- Shelters a radio receiver at the top of a boat's mast.
- Datum: the mast's axis at its top end; x to port, in mm.
- Mast: tube of 16 mm outside diameter, with an M3 cross hole along x, 9 mm below the top.
- Receiver: 22 (x) x 21.5 x 12 mm. Eight plugs at 2.54 mm pitch enter its port end, each 14 mm long and 7.8 mm high, 5 mm of it inside. A 1.1 mm aerial wire leaves the other end at y = -6.
- Beside the box an aerial rod, 5 mm in diameter, passes upward at (-30, 6).
- A flat lid closes the top, held by two 2.2 mm tapping screws that reach 7.1 mm below it.
- Rain and spray; leads tug at the plugs.
- One piece a year.

The box has to sit on a tube, pass a row of eight plugs and still shed rain. I make one piece of it: a tray 37 x 26 x 26 mm with 1.8 mm walls, and under its floor a socket 20 mm square and 16 mm deep for the mast, cross-drilled to match.

It reaches from x = -26 to 11, so it clears the aerial rod by 1.5 mm. The port wall has one window 21.3 x 9 mm for all the plugs, which can be fitted from outside. The aerial leaves by a 3 mm hole opposite. The window is open round the plugs, so spray gets in. Its sill stands 1.5 mm above the floor and would keep water that deep round the receiver, so a notch 6 mm wide cuts it down to the floor. The receiver leaves only 0.45 mm on each side and dams off the aerial's end, so the wall there has a drain of its own at the floor, 6 mm wide and 3 mm high.

The lid's screw bosses would stand in the way of the plugs if they rose from the floor. They hang from the rim instead, only 10 mm deep, and the plugs pass 4 mm below. Hanging bosses and a socket under a floor would need supports in filament; sintered nylon powder makes them without any.

CAD program (FreeCAD, mm):

```python
"""Receiver box."""

import FreeCAD as App
import Part
from FreeCAD import Vector

M3_HOLE = 3.4
TAP_PILOT = 1.7
PLAY = 0.2  # a side, round the mast
LEAD_IN = 0.4
MAST_D = 16
SOCKET_W, SOCKET_L, CROSS_BOLT = 20, 16, 9
BOX_X = (-26, 11)
BOX_W = 26
BOX_H = 26
BOX_WALL = 1.8
LID_SCREW_XS = (-22.5, 7.5)
RECEIVER = (22, 21.5, 12)
CHANNELS = 8
PIN_PITCH = 2.54
SERVO_PLUG = (14, 2.5, 7.8)
AERIAL_Y = -6
DRAIN = (6, 3)  # width and height, from the floor up
X = Vector(1, 0, 0)


def rounded_block(length, width, height, radius, corner):
    """A block with its upright edges rounded."""
    block = Part.makeBox(length, width, height, corner)
    upright = [e for e in block.Edges if abs(e.tangentAt(e.FirstParameter).z) > 0.9]
    return block.makeFillet(radius, upright)


def box_block(z, shrink=0):
    return rounded_block(
        BOX_X[1] - BOX_X[0] - 2 * shrink,
        BOX_W - 2 * shrink,
        BOX_H,
        4 - shrink,
        Vector(BOX_X[0] + shrink, -BOX_W / 2 + shrink, z),
    )


box = box_block(0).cut(box_block(BOX_WALL, BOX_WALL))

socket = rounded_block(SOCKET_W, SOCKET_W, SOCKET_L, 5, Vector(-SOCKET_W / 2, -SOCKET_W / 2, -SOCKET_L))
box = box.fuse(socket).removeSplitter()

mouth = Vector(0, 0, -SOCKET_L)
sink_r = MAST_D / 2 + PLAY + LEAD_IN
box = box.cut(Part.makeCylinder(MAST_D / 2 + PLAY, SOCKET_L, mouth))
box = box.cut(Part.makeCone(sink_r, 0, sink_r, mouth))  # 90 degrees
box = box.cut(Part.makeCylinder(M3_HOLE / 2, SOCKET_W, Vector(-SOCKET_W / 2, 0, -CROSS_BOLT), X))

for x in LID_SCREW_XS:
    box = box.fuse(Part.makeCylinder(3, 10, Vector(x, 0, BOX_H - 10))).removeSplitter()
    box = box.cut(Part.makeCylinder(TAP_PILOT / 2, 8.5, Vector(x, 0, BOX_H - 8.5)))

receiver_z = BOX_WALL + RECEIVER[2] / 2
window_w = CHANNELS * PIN_PITCH + 1
window_h = SERVO_PLUG[2] + 1.2
window = Part.makeBox(  # the plugs' window
    7, window_w, window_h, Vector(BOX_X[1] - 3.5, -window_w / 2, receiver_z - window_h / 2)
)
box = box.cut(window)

box = box.cut(Part.makeCylinder(1.5, 5, Vector(BOX_X[0] - 2.5, AERIAL_Y, receiver_z), X))

for x in BOX_X:  # a drain at each end of the receiver; the port one notches the window's sill
    box = box.cut(Part.makeBox(5, DRAIN[0], DRAIN[1], Vector(x - 2.5, -DRAIN[0] / 2, BOX_WALL)))

result = box.removeSplitter()
Part.show(result)
```
